Behind this door a robot's battery slides out. The door closes an opening in the rear of a white ABS skirt, 3 mm thick, and must lie flush with it. 150 a year.

Heights are from the floor, widths from the centreline. The skirt is upright and bowed, with an outer radius of 630. The opening is 262 wide, measured straight across, and runs from the bumper's top at 76 to a plate at 176.5. It parts the skirt, whose ends are free here: the nearest fixings are on the robot's sides, round the corners, some 135 away along the wall. Behind it, against the skirt's inner face, stand four M4 inserts: 122 to each side, at 94 and 158 high, square to the bow.

Two push switches with 19 mm threads sit in the door at 126 high, one in the middle and one 44 to the left as seen from outside. Each is pressed with up to 50 N. Technicians open the door with a hand tool.

The door is a piece of the same bow, so I make it as the skirt would be made: 3 mm white ABS sheet, routed flat and bent hot over a form. Colour and thickness then match, and a single curve needs no closed tool.

It is 98.5 high, from 77 to 175.5, which leaves 1 mm to the bumper and 1 to the plate. Each end stops about 0.5 short of the skirt, enough to lift it out without scraping.

Four holes of 4.5 sit over the inserts, in the corners, so the door is drawn against its supports where it would otherwise spring away from the bow. Two holes of 20 take the switches with 0.5 to spare on each side. They lie between the screws at mid height, and their nuts clamp the sheet from behind.

The sheet alone is too soft for the switches. Door and skirt act as one 3 mm strip, bent round from side to side, and without ribs 50 N in the middle pushes it in by about 17 mm. So two ribs of the same sheet, 15 deep and 220 long, are cut to the bow and glued on edge behind it at 107 and 145 high, clear of the nuts. That leaves less than 5.

CAD program (build123d, mm):

```python
"""Battery door. Drawn at the robot's front, facing -y, and turned half round to the rear when fitted; z is the height from the floor."""

import math
from build123d import *

COVER = 3  # wall of the ABS covers
CLEAR = {2.5: 2.9, 3: 3.4, 4: 4.5, 5: 5.5, 6: 6.6}
SIDES = (1, -1)
BASE_X, BASE_Y, BOW_R, CORNER_R = 220, 295, 630, 56  # half width and half length at the seam, the ends' bow, the corners
DECK_X, DECK_Y, DECK_CORNER_R, DECK_Z = 176, 260, 46, 440
SKIRT_TOP = 175.5
SHELL_Z = 180.5
BUMPER_TOP = 76
HATCH_ANGLE, HATCH_SCREW_ANGLE, HATCH_SCREW_Z = 12, 11.2, (94, 158)  # battery door
SWITCH_Z, SWITCH_D, SWITCH_ANGLES = 126, 20, (0, -4)  # main switch and brake release
RIB_DEPTH, RIB_ANGLE, RIB_Z = 15, 10.05, (107, 145)  # 220 long, of the same sheet, glued on edge behind the door to bear the push on the switches


def on(at, way, x_way=None):
    """A place whose z axis points along way."""
    return Plane(origin=at, x_dir=x_way, z_dir=way).location


def polar(r, angle, at=(0, 0)):
    return at[0] + r * math.cos(math.radians(angle)), at[1] + r * math.sin(math.radians(angle))


CORNER_X = BASE_X - CORNER_R
CORNER_ANGLE = math.degrees(math.asin(CORNER_X / (BOW_R - CORNER_R)))  # where the bow runs into the corner


def bowed(x, y, bow, corner):
    """Straight sides, bowed ends, round corners."""
    with BuildSketch() as outline:
        Rectangle(2 * x, 2 * y + 10)
        for end in SIDES:
            with Locations((0, end * (y - bow))):
                Circle(bow, mode=Mode.INTERSECT)
        fillet([v for v in outline.vertices() if abs(abs(v.X) - x) < 1e-6], corner)
    return outline.sketch


def plan(inset=0, z=SHELL_Z):
    """The base's outline at a height."""
    up = (z - SHELL_Z) / (DECK_Z - SHELL_Z)
    x, y, r = (a + (b - a) * up - inset for a, b in ((BASE_X, DECK_X), (BASE_Y, DECK_Y), (CORNER_R, DECK_CORNER_R)))
    return bowed(x, y, BOW_R - inset, r)


def on_skirt(angle, inset=0):
    """The point of the skirt whose normal is turned by angle from straight ahead toward +x."""
    if abs(angle) <= CORNER_ANGLE:
        return polar(BOW_R - inset, angle - 90, (0, BOW_R - BASE_Y))
    return polar(CORNER_R - inset, angle - 90, on_skirt(math.copysign(CORNER_ANGLE, angle), CORNER_R))


def skirt_place(angle, z, inset=0):
    return on((*on_skirt(angle, inset), z), (*polar(1, angle - 90), 0), (*polar(1, angle), 0))


def band(outer, inner, z, height, angles=None):
    """A wall that follows the skirt between two insets; with angles, only the stretch between them, with square ends."""
    with BuildPart() as wall:
        with BuildSketch(Plane.XY.offset(z)):
            add(plan(outer))
            add(plan(inner), mode=Mode.SUBTRACT)
            if angles:
                a, b = angles
                mid = (a + b) / 2
                Polygon(on_skirt(a, 25), on_skirt(a, -30), on_skirt(mid, -60), on_skirt(b, -30), on_skirt(b, 25), on_skirt(mid, 45), align=None, mode=Mode.INTERSECT)
        extrude(amount=height)
    return wall.part


HATCH_Z = BUMPER_TOP + 1
HATCH_SCREWS = [(s * HATCH_SCREW_ANGLE, z) for s in SIDES for z in HATCH_SCREW_Z]

with BuildPart() as door:
    add(band(0, COVER, HATCH_Z, SKIRT_TOP - HATCH_Z, (0.05 - HATCH_ANGLE, HATCH_ANGLE - 0.05)))
    for z in RIB_Z:
        add(band(COVER, COVER + RIB_DEPTH, z - COVER / 2, COVER, (-RIB_ANGLE, RIB_ANGLE)))
    with Locations(*[skirt_place(*p, -1) for p in HATCH_SCREWS]):
        Hole(CLEAR[4] / 2, 2 * COVER)
    with Locations(*[skirt_place(a, SWITCH_Z, -1) for a in SWITCH_ANGLES]):
        Hole(SWITCH_D / 2, 2 * COVER)

result = door.part
```
